A robot has a round base and a squarer column; this cover joins them. Positions are (left, rearward) in mm from the vertical axis, heights from the floor. The base's cover ends at height 235 with a radius of 234.5, and a plate of radius 230 lies at 236 to 239. The column's panels, a rounded square 362 across with corners of radius 90, stand on this part at height 332 and weigh 3 kg. Eight M5 pillars end at height 329, at (±67, -156), (±156, ±67) and (±83, 154). The part is lowered over four 20 mm square posts at (±125, ±125). Distance sensors, each with two 14 mm eyes 23 apart, look out at height 253, straight ahead and 53 degrees to each side. A hose is plugged into a 24 mm drain coupling at the rear, at height 263. Cables up to 17 thick rise at (161, ±15). Yearly volume is 300.

The form changes from circle to rounded square within 100 mm, which is awkward in sheet metal and simple over a forming tool. I vacuum form it in ABS, rout and drill it, and paint it like its neighbours. The formed skin has 1.6 times the area of the foot's circle (0.28 against 0.17 m²), so the sheet starts at 5 mm to leave a wall of about 3.

From a round foot at 235.6 it rises almost straight to 299, then slopes to a flat top at 332, on which the panels stand. Its foot fits round the plate with 1.5 mm to spare, which only guides it down; the M5 screws in their holes centre it within 0.5 mm. The top skin lies on the eight pillars, and their screws pass 6 mm holes, so the panels' weight goes straight into the pillars.

A 284 mm square opening in the top, with corners of 16, clears the posts by nearly 4 mm as the cover comes down. Two 20 mm holes beside it pass the cables. Three slots of 46 x 22 take the sensors' inserts, and a 36 mm hole leaves room to plug in the drain hose. A shallow groove runs round the front above the sensors.

The model, in FreeCAD:

```python
"""Shoulder."""

import math
import FreeCAD as App
import Part
from FreeCAD import Vector

WALL, SEAM, BOND = 3, 0.6, 0.15
BASE_R = 238
DRAFT = 1  # the drum tapers to leave its forming tool
SKIRT_Z = 36
SLOT_TOP = 235
SONAR_L = 46
SONAR_H = 22
SONAR_Z = 253
SONAR_ANGLES = (-53, 0, 53)
SHOULDER_EDGE, COLUMN_Z, SHOULDER_OPENING, DRAIN_HOLE = 299, 332, 284, 36
BROW_Z, BROW_H, BROW_DEEP, BROW_ANGLE, BROW_CUTTER = 277, 12, 1.2, 51, 63
HALF = 181
CROWN_R = 500
CORNER_R = 90
CLEAT_HOLE = 17
CLEAT_ANGLE = 8
TAB_ANGLE = 10
HARNESS = ((161, -15), (161, 15))
HARNESS_D = 20
DRAIN_Z = 263


def tan(angle):
    return math.tan(math.radians(angle))


def bearing(r, angle, z=0):
    """A point at that angle from straight ahead, toward the robot's left."""
    return Vector(r * math.sin(math.radians(angle)), -r * math.cos(math.radians(angle)), z)


def crown(side, across, inset=0):
    """A point on a bowed face of the column; side 0 is the front, 90 the left."""
    lean = math.degrees(math.asin(across / CROWN_R))
    return bearing(HALF - CROWN_R, side) + bearing(CROWN_R - inset, side + lean)


def rounds(d, z0, z1, places=((0, 0),)):
    """Upright cylinders at those places."""
    return [Part.makeCylinder(d / 2, z1 - z0, Vector(x, y, z0)) for x, y in places]


def eight_arcs(x, p, mid, q, y, z):
    """A wire at that height that is symmetric both ways, from the points of its first quarter."""
    def flip(v, sx, sy):
        return Vector(v.x * sx, v.y * sy, z)

    arcs = []
    for s in (1, -1):
        arcs += [(flip(p, s, -s), Vector(s * x, 0, z), flip(p, s, s)), (flip(p, s, s), flip(mid, s, s), flip(q, s, s)),
                 (flip(q, s, s), Vector(0, s * y, z), flip(q, -s, s)), (flip(q, -s, s), flip(mid, -s, s), flip(p, -s, s))]
    return Part.Wire([Part.Arc(*arc).toShape() for arc in arcs])


def cushion(w, h, bow, corner, z):
    """A rectangle with bowed sides and round corners: eight tangent arcs."""
    a, b, d = Vector(w / 2 - bow, 0, 0), Vector(0, h / 2 - bow, 0), bow - corner
    way = (b - a).normalize()
    centre = (a + b) * 0.5 + Vector(-way.y, way.x, 0) * math.sqrt(d * d - ((b - a).Length / 2) ** 2)
    p, q = [centre + (centre - c).normalize() * corner for c in (a, b)]
    mid = centre + (p + q - centre * 2).normalize() * corner
    return eight_arcs(w / 2, p, mid, q, h / 2, z)


def column(inset, z):
    """The column's section, so far inside its skin."""
    return cushion(2 * (HALF - inset), 2 * (HALF - inset), CROWN_R - inset, CORNER_R - inset, z)


def ring_of_eight(r, z):
    p, mid, q = [Vector(r * math.cos(math.radians(a)), r * math.sin(math.radians(a)), 0) for a in (30, 45, 60)]
    return eight_arcs(r, p, mid, q, r, z)


def at_height(shape, z):
    return [e for e in shape.Edges if all(abs(v.Z - z) < 0.01 for v in e.Vertexes)]


def drum_r(z):
    return BASE_R - (z - SKIRT_Z) * tan(DRAFT)


def on_drum(angle, z, inset=0):
    return bearing(drum_r(z) - inset, angle, z)


def shoulder_body(inset=0, below=0):
    """A low drum that runs up into the column's section."""
    foot, edge = SLOT_TOP + SEAM - below, SHOULDER_EDGE - 0.45 * inset
    top = COLUMN_Z - inset
    body = Part.makeLoft([ring_of_eight(drum_r(foot) - inset, foot), ring_of_eight(drum_r(edge) - inset, edge),
                          column(0.4 * inset - 2, top)], True, True)
    body = body.makeFillet(16 - inset, at_height(body, edge))
    return body.makeFillet(5 - inset, at_height(body, top))


def sonar_slot(angle):
    """A level slot through the drum's wall at that angle."""
    centre, across = on_drum(angle, SONAR_Z, 10), bearing(1, angle + 90)
    r = SONAR_H / 2
    half = SONAR_L / 2 - r

    def at(x, y):
        return centre + across * x + Vector(0, 0, y)

    outline = [Part.LineSegment(at(-half, -r), at(half, -r)), Part.Arc(at(half, -r), at(half + r, 0), at(half, r)),
               Part.LineSegment(at(half, r), at(-half, r)), Part.Arc(at(-half, r), at(-half - r, 0), at(-half, -r))]
    return Part.Face(Part.Wire([c.toShape() for c in outline])).extrude(bearing(15, angle))


def brow():
    """The sweep of the cutter around the front of the drum."""
    r = BROW_CUTTER / 2
    inner, outer = BROW_PATH_R - r, BROW_PATH_R + r
    a, z = BROW_ANGLE, BROW_Z
    outline = [Part.Arc(bearing(inner, -a, z), bearing(inner, 0, z), bearing(inner, a, z)),
               Part.Arc(bearing(inner, a, z), bearing(BROW_PATH_R, a, z) + bearing(r, a + 90), bearing(outer, a, z)),
               Part.Arc(bearing(outer, a, z), bearing(outer, 0, z), bearing(outer, -a, z)),
               Part.Arc(bearing(outer, -a, z), bearing(BROW_PATH_R, -a, z) + bearing(r, -a - 90), bearing(inner, -a, z))]
    return Part.Face(Part.Wire([c.toShape() for c in outline])).extrude(Vector(0, 0, BROW_H))


SIDES = (0, 90, 270, 180)  # front, left, right, rear
CLEATS = [(side, s * CROWN_R * math.sin(math.radians(TAB_ANGLE if side == 180 else CLEAT_ANGLE))) for side in SIDES for s in (-1, 1)]
CLEAT_SCREWS = [tuple(crown(side, across, WALL + BOND + CLEAT_HOLE))[:2] for side, across in CLEATS]
BROW_PATH_R = drum_r(BROW_Z + BROW_H / 2) - BROW_DEEP + BROW_CUTTER / 2

opening = Part.makeBox(SHOULDER_OPENING, SHOULDER_OPENING, 8,
                       Vector(-SHOULDER_OPENING / 2, -SHOULDER_OPENING / 2, COLUMN_Z - 5))
opening = opening.makeFillet(16, [e for e in opening.Edges if e.BoundBox.ZLength > 7])

cuts = [shoulder_body(WALL, 5), opening]
cuts += rounds(6, COLUMN_Z - 5, COLUMN_Z + 2, CLEAT_SCREWS)
cuts += rounds(HARNESS_D, COLUMN_Z - 5, COLUMN_Z + 2, HARNESS)
cuts += [sonar_slot(angle) for angle in SONAR_ANGLES]
cuts.append(brow())
cuts.append(Part.makeCylinder(DRAIN_HOLE / 2, 11, on_drum(180, DRAIN_Z, 8), bearing(1, 180)))

result = shoulder_body()
for tool in cuts:
    result = result.cut(tool)
Part.show(result)
```
